A snap-in M8 sensor socket has to sit on the side wall of a wire feeder. The wall is 6.35 mm thick, but the socket's barbs grip a panel of about 1.5 mm. Design the piece that carries it.

Datum: the socket's axis on the wall's outer face.

- Socket: 8 mm body, 9 mm over the barbs, 11 mm collar. The wall has a 10 mm hole behind it.
- M3 threads in the wall: 11 mm to the rear and 7 up; 3 forward and 11 down; 11 to the rear and 26 down; 14 forward and 26 down.
- A motor screw with a 6.7 mm head, 19.5 forward and 6.5 up, must stay free for a key.
- The wall ends 19 mm to the rear and 33 mm down.

Plugs are pushed in and pulled out by hand. 400 a year.

The socket sets the thickness: 1.52 mm steel sheet suits its barbs, and they open out in the wall's 10 mm hole behind. A flat laser-cut piece with a painted finish is enough, as the wall backs it everywhere else. The socket's hole is 8.1 mm.

The outline is an L. The upper part is only 24 mm wide and ends 7 mm forward of the socket, just past its collar. The foot is 36 mm wide and takes the foremost screw. If the upper part were as wide as the foot, it would end 19 mm forward and cover part of the motor screw's head, which starts at 16 mm.

Two of the four screws lie within 14 mm of the socket's axis, so a pull on the plug is taken close by and the sheet hardly bends. All corners of the two rectangles are rounded 4 mm.

CAD program (CadQuery, mm):

```python
"""Socket plate. The brief's datum, the socket's axis on the wall's outer face, lies at (128, -41, 177); outward is +X, forward -Y, up +Z."""

import cadquery as cq

CLEAR = {3: 3.4, 4: 4.5, 5: 5.5, 6: 6.6, 8: 9}
GA16 = 1.52

FEEDER = (62, 128, -99, 164, 244)
SOCKET_PLATE, SOCKET_FOOT, FEEDER_SOCKET = (-48, -24, 144, 191), (-60, 163), (-41, 177)
SOCKET_PLATE_SCREWS = [(-30, 184), (-44, 166), (-30, 151), (-55, 151)]

y0, y1, z0, z1 = SOCKET_PLATE
foot_y, foot_z = SOCKET_FOOT

result = (
    cq.Workplane("YZ", origin=(FEEDER[1], 0, 0))
    .polyline([(foot_y, z0), (y1, z0), (y1, z1), (y0, z1), (y0, foot_z), (foot_y, foot_z)])
    .close()
    .extrude(GA16)
    # the outer corners; the inner one above the foot stays sharp
    .edges("|X")
    .edges("<Y or >Y or >Z")
    .fillet(4)
    .copyWorkplane(cq.Workplane("YZ", origin=(FEEDER[1] + GA16, 0, 0)))
    .pushPoints(SOCKET_PLATE_SCREWS)
    .hole(CLEAR[3])
    .copyWorkplane(cq.Workplane("YZ", origin=(FEEDER[1] + GA16, 0, 0)))
    .pushPoints([FEEDER_SOCKET])
    .hole(8.1)
)
```
